A crank at a robot's shoulder works the forearm through this link, by push and pull.

- Two parallel pins, 1220 mm apart, each in a fork with a 64 mm gap
- On each pin, two tapered roller bearings 32008 X (68 mm outside, 19 mm wide) with a 4 mm spacer between their inner rings, and a 68 mm seal, 7 mm wide, outside each
- Force up to 103 kN, with the arm stretched
- In that position a round hub of 205 mm radius stands in the way. Its centre is 568 mm along from the crank's pin and 142 mm to one side of the line through the pins
- From the link's mid-plane there are 36 mm free on the turret's side and 32 mm on the other
- Dusty hall; 400 a year

The straight line between the pins runs through the hub, so the link must bow away from it. Its inner edge lies 88 mm off the line at mid-length: 142 + 88 = 230 mm from the hub's centre, 25 mm clear.

The bow turns the pull into bending. The middle is 148 mm deep and 56 mm thick, with 18 mm flanges and a 16 mm web. At 103 kN, bending gives 118 MPa, direct pull 27, and the web's place at one side another 38: 183 MPa in the worst corner. Ductile iron takes that, and a sand mould gives the curve and the pockets. All pockets open to one side, so they need no core. A rib crosses the middle.

Each eye is 58 mm wide, 3 mm clear of the fork on both sides. Its two 68 mm seats are bored from either face up to a 4 mm rib, which sets the bearings' distance. Small holes hold the casting on the machine.

The part in CadQuery (millimetres):

```python
"""Drive link."""

import math
import cadquery as cq

LOWER = 1220
DRAFT, LEAD_IN = 1, 0.8
SMALL_BEARING = (40, 68, 19)
EYE_RIB = 4
LINK_W = 58
EYES = [(0, 0, 60), (LOWER, 0, 60)]


def outline(marks, z, inset=0):
    """A wire at height z, drawn anticlockwise through corners (x, y, radius) and round eyes."""
    lines = []
    for a, b in zip(marks, marks[1:] + marks[:1]):
        ra, rb = (m[2] if m in EYES else 0 for m in (a, b))
        turn = math.atan2(b[1] - a[1], b[0] - a[0]) - math.acos((ra - rb) / math.dist(a[:2], b[:2]))
        normal = cq.Vector(math.cos(turn), math.sin(turn))
        lines.append((normal, normal.dot(cq.Vector(a[0], a[1])) + ra - inset))
    ends = []
    for mark, (n, c), (m, d) in zip(marks, lines[-1:] + lines, lines):
        if mark in EYES:
            r, centre = mark[2] - inset, cq.Vector(mark[0], mark[1])
        else:
            bend = n.cross(m).z
            r = max(mark[2] - inset, 1) if bend > 0 else min(-mark[2] - inset, -1)
            centre = cq.Vector(
                ((c - r) * m.y - (d - r) * n.y) / bend,
                ((d - r) * n.x - (c - r) * m.x) / bend,
            )
        ends.append((centre + n * r, centre + m * r))
    start = ends[-1][1]
    path = cq.Workplane("XY", origin=(0, 0, z)).moveTo(start.x, start.y)
    for a, b in ends:
        path = path.lineTo(a.x, a.y).tangentArcPoint((b.x, b.y), relative=False)
    return path.wire().val()


def slab(marks, levels, mid, draft=DRAFT):
    """An outline drawn through the levels, with draft to both sides of the parting at mid."""
    slope = math.tan(math.radians(draft))
    wires = [outline(marks, z, abs(z - mid) * slope) for z in levels]
    return cq.Workplane(obj=cq.Solid.makeLoft(wires, True))


def turned(points):
    """A solid turned about Z from its half section (r, z)."""
    return cq.Workplane("XZ").polyline(points).close().revolve(360, (0, 0, 0), (0, 1, 0))


LINK_WEB, LINK_BOSSES, LINK_CLAMPS = -12, [(485, 168), (635, 168)], [(130, 45), (LOWER - 130, 45)]  # holes for holding on the machine

side = [EYES[0], (500, 88, 400), (LOWER - 500, 88, 400), EYES[1], (LOWER - 500, 236, 300), (500, 236, 300)]
link = (
    slab(side, (-28, LINK_WEB, 28), LINK_WEB)
    .faces("<Z").edges().fillet(7)
    .faces(">Z").edges().fillet(7)
)

pocket = [(105, -10, 14), (495, 106, 300), (600, 106, 14), (600, 218, 14), (503, 218, 200), (78, 70, 14)]
pocket = slab(pocket, (LINK_WEB, 30), 30, draft=3).faces("<Z").edges().fillet(6)
link = link.cut(pocket).cut(pocket.mirror("YZ", (LOWER / 2, 0, 0)))

half = LINK_W / 2
slope = math.tan(math.radians(DRAFT))
eye = turned([
    (0, -half),
    (50 - (half + LINK_WEB) * slope, -half),
    (50, LINK_WEB),
    (50 - (half - LINK_WEB) * slope, half),
    (0, half),
])
for x in (0, LOWER):
    link = link.union(eye.translate((x, 0, 0)))

boss = turned([(0, -32), (20 - 8 * math.tan(math.radians(8)), -32), (20, -24), (0, -24)])
boss = boss.faces("<Z").edges().fillet(2)
for x, y in LINK_BOSSES:
    link = link.union(boss.translate((x, y, 0)))

# Both eyes of a link: two bearing seats each, with a rib between them.
seat = SMALL_BEARING[1] / 2
bore = turned([
    (0, -half),
    (seat + LEAD_IN, -half),
    (seat, -half + LEAD_IN),
    (seat, -EYE_RIB / 2),
    (31, -EYE_RIB / 2),
    (31, EYE_RIB / 2),
    (seat, EYE_RIB / 2),
    (seat, half - LEAD_IN),
    (seat + LEAD_IN, half),
    (0, half),
])
for x in (0, LOWER):
    link = link.cut(bore.translate((x, 0, 0)))

result = (
    link.copyWorkplane(cq.Workplane("XY"))
    .pushPoints(LINK_BOSSES + LINK_CLAMPS)
    .hole(6.6)
)
```
